Design the fixed base of a palletizing robot. Datum: the vertical axis and the mounting face; x forward.

- Below: M24 bolts at (-245, ±378), (-175, ±378), (190, ±375), (250, ±338); 16 mm dowels at (-210, ±378).
- Above: a hollow reducer at height 225, spigot 300 mm, twelve M16 on 360 mm, screwed from below. Cables pass through its middle.
- Rear: room for cables and circuit boards, behind an upright 730 x 160 mm connector plate and under a 220 x 736 mm hatch.
- Left: a 45 mm stop pin on a 20 x 100 mm cross pin, 360 mm from the axis and 42 high. It must tilt 10° each way, and takes 34 kN sideways at height 344.
- Small parts: a bottom plate on twelve M6, its top 6 mm above the mounting face; a cable guard on M8 at x -490 and -360, 96 high, on both sides of the cable room; a cable clamp on M8 at (-240, 0); an earth screw M6; a zero mark on M4 at (-272, ±21); an 8 mm gauge pin at (-57, 335), which sets the axis's zero.

The reducer brings 16 kN m of tipping and 12,250 N m of swing. Dusty hall; 600 a year.

Neck, feet, cable box and stop socket have to be one stiff piece, so I cast it in ductile iron, in sand. At 600 a year a pattern pays, and the iron takes the stop's blows. It is poured upright round one main core, with a second core for the socket.

The neck is a ring of 470 mm outside and about 420 inside. The tipping moment gives 16 kN m / 3.7 million mm³ = 4.3 MPa there, so stiffness and pouring set the walls: about 25 mm in the neck and the dome under it, and about 20 in the cable box. A 34 mm flange at the top takes the reducer's screws from below. Ribs run to the front feet.

At the socket's mouth, 108 mm above its pivot, the pin leans 108 x tan 10° + 23 = 42 mm to each side. The mouth is therefore 84 mm long, and its edge stops the pin. The socket is open below, so dirt falls out of it, but only onto the pedestal's top plate, 4 mm under the base's rim. It has to be blown out through that gap at each service.

Hatch and connector plate get raised lands, so the mill cuts only there on those two faces.

CAD program (CadQuery, mm):

```python
"""Base."""

import math
import cadquery as cq

DRAFT, STOCK = 1.5, 3
FOOT_H, RIM_Z, NECK_Z, NECK_R = 70, 6, 225, 235
BOX_BACK, BOX_FRONT, BOX_HALF, BOX_H = -545, -285, 385, 180
HATCH_X, LAND = -412, 2  # both gaskets lie on milled lands of this height
EARTH_X, EARTH_Y, EARTH_Z = -356, -290, 130  # earth boss in the connector box
STOP_R = 360
STOP_Z = 42
STOP_MOUTH = 150
STOP_PIVOT = 20
FOOT_PLAN = [(-270, -365, 60), (200, -325, 100), (360, -130, 120), (360, 130, 120), (200, 325, 100), (-270, 365, 60)]
FEET = [[(x, s * y) for x, y in pair] for s in (1, -1) for pair in ([(-245, 378), (-175, 378)], [(190, 375), (250, 338)])]
GAUGE_D = 8
GAUGE_1 = (-57, 335)
NECK_CIRCLE, NECK_BOLTS, NECK_PILOT = 360, 12, 300
DOWEL_GRIP = 0.03  # a hole that keeps its dowel is reamed so much under size
PITCH = {3: 0.5, 4: 0.7, 5: 0.8, 6: 1, 8: 1.25, 10: 1.5, 12: 1.75, 16: 2, 20: 2.5, 24: 3}
CLEAR = {3: 3.4, 4: 4.5, 5: 5.5, 6: 6.6, 8: 9, 10: 11, 12: 13.5, 16: 17.5, 20: 22, 24: 26}


def up(z, x=0, y=0):
    """A place on a face that looks up; down, left and right do likewise."""
    return cq.Location((x, y, z))


def down(z, x=0, y=0):
    return cq.Location((x, y, z), (1, 0, 0), 180)


def left(y, x=0, z=0):
    return cq.Location((x, y, z), (1, 0, 0), -90)


def right(y, x=0, z=0):
    return cq.Location((x, y, z), (1, 0, 0), 90)


def ring(circle, count, start=0):
    turns = [math.radians(start + 360 * k / count) for k in range(count)]
    return [(circle / 2 * math.cos(t), circle / 2 * math.sin(t)) for t in turns]


def grid(xs, ys):
    return [(x, y) for x in xs for y in ys]


def on(place, points):
    """Every point (x, y), set on the place."""
    return [place * cq.Location((x, y, 0)) for x, y in points]


def corners(x0, x1, y0, y1, r):
    return [(x0 + r, y0 + r, r), (x1 - r, y0 + r, r), (x1 - r, y1 - r, r), (x0 + r, y1 - r, r)]


def polygon_face(points):
    return cq.Face.makeFromWires(cq.Wire.makePolygon(points, close=True))


def boss(discs, z0, z1, edge=0, lean=DRAFT):
    """The outline of a belt that runs anticlockwise round circles (x, y, r),
    drawn with draft from z0 to z1, where its edge is rounded."""
    shrink = abs(z1 - z0) * math.tan(math.radians(lean))
    turns = [
        math.atan2(y1 - y0, x1 - x0) - math.acos((r0 - r1) / math.hypot(x1 - x0, y1 - y0))
        for (x0, y0, r0), (x1, y1, r1) in zip(discs, discs[1:] + discs[:1])
    ]
    # flat-sided middle, with a conical sector at each circle
    first, last, sectors = [], [], []
    for (x, y, r), start, end in zip(discs, turns[-1:] + turns[:-1], turns):
        for points, z, radius in ((first, z0, r), (last, z1, r - shrink)):
            points += [
                (x + radius * math.cos(start), y + radius * math.sin(start), z),
                (x, y, z),
                (x + radius * math.cos(end), y + radius * math.sin(end), z),
            ]
        c, s = math.cos(start), math.sin(start)
        sectors.append(
            cq.Workplane(cq.Plane((x, y, z0), (c, s, 0), (s, -c, 0)))
            .polyline([(0, 0), (r, 0), (r - shrink, z1 - z0), (0, z1 - z0)])
            .close()
            .revolve(math.degrees(end - start) % 360, (0, 0), (0, 1))
            .val()
        )
    sides = [
        polygon_face([a, b, d, c])
        for a, b, c, d in zip(first, first[1:] + first[:1], last, last[1:] + last[:1])
    ]
    middle = cq.Solid.makeSolid(cq.Shell.makeShell([polygon_face(first), polygon_face(last)] + sides))
    part = cq.Workplane(obj=middle.fuse(*sectors).clean())
    if edge:
        part = part.faces(">Z").edges().fillet(edge)
    return part


def blend(part, shape, radius):
    """Adds to a casting, with a fillet where the two meet."""
    old = cq.Compound.makeCompound(part.edges().vals() + shape.edges().vals())

    def is_new(edge):
        return cq.Vertex.makeVertex(*edge.positionAt(0.5).toTuple()).distance(old) > 0.01

    return part.union(shape).edges().filter(is_new).fillet(radius)


def dome(points, radius, rounded):
    """A turned body from points (r, z), with a fillet at the chosen corners."""
    face = polygon_face([(r, 0, z) for r, z in points])
    face = face.fillet2D(radius, [v for v in face.Vertices() if rounded(v.X, v.Z)])
    return cq.Workplane("XZ").add(face.outerWire()).toPending().revolve(360, (0, 0), (0, 1))


LEAD_IN = 0.8


def spun(places, points):
    tool = cq.Workplane("XZ").polyline(points).close().revolve(360, (0, 0), (0, 1)).val()
    return [tool.moved(place) for place in places]


def facing(places, d):
    return spun(places, [(0, 0), (d / 2, 0), (d / 2, STOCK + 1), (0, STOCK + 1)])


def pad(place, length, width):
    return cq.Solid.makeBox(length, width, STOCK + 1, cq.Vector(-length / 2, -width / 2, 0)).moved(place)


def seat(places, d, depth):
    r = d / 2
    return spun(places, [(0, 0.2), (r + LEAD_IN + 0.2, 0.2), (r, -LEAD_IN), (r, -depth), (0, -depth)])


def drilled(places, d, depth):
    r = d / 2
    return spun(places, [(0, 1), (r, 1), (r, -depth), (0, -depth - 0.6 * r)])


def piloted(places, d, depth, pilot, pilot_depth):
    """A hole that is drilled before tapping or reaming."""
    return spun(places, [
        (0, 1), (d / 2, 1), (d / 2, -depth), (pilot / 2, -depth),
        (pilot / 2, -pilot_depth), (0, -pilot_depth - 0.3 * pilot),
    ])


def reamed(places, d, depth):
    return piloted(places, d, depth, round(d) - (0.5 if d > 13 else 0.2), depth + 0.04)


def tapped(places, d, depth):
    pitch = PITCH[d]
    return piloted(places, d, depth, {8: 6.8, 12: 10.2}.get(d, d - pitch), depth + 2 * pitch)


def base_skin():
    part = boss(FOOT_PLAN, RIM_Z, FOOT_H, 14, 4)
    part = part.union(dome(
        [(0, 40), (338, 40), (312, 142), (NECK_R + 2, 172), (NECK_R, NECK_Z + STOCK), (0, NECK_Z + STOCK)],
        28,
        lambda r, z: 100 < z < 200,
    ))
    part = blend(part, boss(corners(BOX_BACK, BOX_FRONT, -BOX_HALF, BOX_HALF, 12), RIM_Z, BOX_H, 4), 12)
    part = blend(part, boss(corners(-330, -150, -110, 110, 25), 30, BOX_H - 3, 18, 5), 12)  # cable tunnel
    ribs = [boss([(0.6 * x, 0.6 * y, 30), (0.86 * x, 0.86 * y, 24)], 50, 108, 12, 8) for (x, y), _ in FEET[1::2]]
    part = blend(part, ribs[0].union(ribs[1]), 12)  # ribs to the front feet
    part = blend(part, boss(corners(-78, 78, STOP_R - 136, STOP_R + 54, 46), 50, STOP_MOUTH, 6, 2), 12)  # socket of the stop pin
    for pair in FEET:
        part = part.union(boss([(x, y, 30) for x, y in pair], RIM_Z, -STOCK))
    return (
        part
        .union(boss(corners(HATCH_X - 111, HATCH_X + 111, -369, 369, 8), BOX_H - 6, BOX_H + LAND + STOCK))  # lands of the gaskets
        .union(boss(corners(BOX_BACK - LAND - STOCK, BOX_BACK + 20, -368, 368, 2), RIM_Z, BOX_H - 5, lean=0))
    )


def stop_pocket():
    """Open below, so that dirt falls out of it."""
    plan = corners(-42, 42, STOP_R - 27, STOP_R + 27, 5)
    return boss(plan, STOP_MOUTH, -30).union(boss(plan, STOP_MOUTH, STOP_MOUTH + 35))


def base_core():
    return (
        dome(
            [(0, RIM_Z), (318, RIM_Z), (290, 122), (212, 152), (210, NECK_Z - 35), (145, NECK_Z - 35), (143, NECK_Z + 40), (0, NECK_Z + 40)],
            10,
            lambda r, z: z > 100 and r > 200,
        )
        .union(boss(corners(BOX_BACK + 22, BOX_FRONT - 20, 22 - BOX_HALF, BOX_HALF - 22, 14), RIM_Z + 14, BOX_H - 16, 6))
        .union(boss(corners(BOX_BACK + 42, BOX_FRONT - 40, 44 - BOX_HALF, BOX_HALF - 44, 16), 120, BOX_H + 40))  # hatch
        .union(boss(corners(BOX_BACK - 50, BOX_BACK + 40, -335, 335, 10), 36, BOX_H - 28))  # window behind the connector plate
        .union(boss(corners(-350, -170, -88, 88, 15), RIM_Z + 18, BOX_H - 24, 12))
        .union(boss([(-200, -265, 55), (170, -235, 60), (360, -110, 80), (360, 110, 80), (170, 235, 60), (-200, 265, 55)], RIM_Z, FOOT_H - 22, 8))
        .cut(boss([(EARTH_X, EARTH_Y, 17), (BOX_FRONT - 10, EARTH_Y, 12)], RIM_Z, EARTH_Z + STOCK))
    )


FOOT_HOLES = [point for pair in FEET for point in pair]
FOOT_CENTRES = [((a[0] + b[0]) / 2, (a[1] + b[1]) / 2) for a, b in FEET]
BASE_DOWELS = grid([-210], (-378, 378))
BOTTOM_HOLES = [(x, s * y) for s in (1, -1) for x, y in ((-334, 50), (-274, 250), (-90, 338), (110, 334), (320, 235), (456, 90))]
HATCH = up(BOX_H + LAND, HATCH_X)
HATCH_HOLES = grid((-100, 100), range(-345, 346, 115)) + grid([0], (-354, 354))
PANEL = cq.Location(cq.Plane((BOX_BACK - LAND, 0, RIM_Z + 88), (0, -1, 0), (-1, 0, 0)))
PANEL_HOLES = grid(range(-351, 352, 117), (-69, 69))
GUARD_BOLTS = [(-490, 90), (-360, 90)]
GUARD_HOLES = [
    cq.Location((x, s * BOX_HALF, RIM_Z), (1, 0, 0), s * DRAFT) * side(0, 0, z)
    for s, side in ((1, left), (-1, right))
    for x, z in GUARD_BOLTS
]
NECK_HOLES = ring(NECK_CIRCLE, NECK_BOLTS, 15)
BASE_CLAMP = down(BOX_H - 24, -240)
EARTH = up(EARTH_Z, EARTH_X, EARTH_Y)
ZERO_MARK, MARK_HOLES = up(BOX_H - 3, -272), grid([0], (-21, 21))

BASE_CUTS = [
    *facing(on(down(0), FOOT_CENTRES), 136),
    *facing([up(NECK_Z)], 2 * NECK_R + 6),
    *seat([up(NECK_Z)], NECK_PILOT, 10),
    pad(HATCH, 226, 744),
    pad(PANEL, 744, 180),
    *facing(on(up(FOOT_H - 2), FOOT_HOLES), 46),
    *drilled(on(up(FOOT_H), FOOT_HOLES), CLEAR[24], 74),
    *drilled(on(up(NECK_Z), NECK_HOLES), CLEAR[16], 40),
    *facing(on(down(NECK_Z - 34), NECK_HOLES), 28),
    *reamed(on(down(0), BASE_DOWELS), 16, 26),
    *reamed([left(STOP_R + 64, 0, STOP_Z)], STOP_PIVOT - DOWEL_GRIP, 105),
    *tapped(on(down(RIM_Z), BOTTOM_HOLES) + [EARTH], 6, 12),
    *tapped(on(HATCH, HATCH_HOLES), 6, 10),
    *tapped(on(PANEL, PANEL_HOLES), 6, 14),
    *tapped(GUARD_HOLES, 8, 14),
    *tapped([BASE_CLAMP], 8, 12),
    *facing([EARTH], 32),
    *tapped(on(ZERO_MARK, MARK_HOLES), 4, 8),
    *reamed([up(STOP_MOUTH, *GAUGE_1)], GAUGE_D, 16),
]

casting = base_skin().cut(base_core()).cut(stop_pocket())
result = cq.Workplane(obj=casting.val().cut(*BASE_CUTS))
```
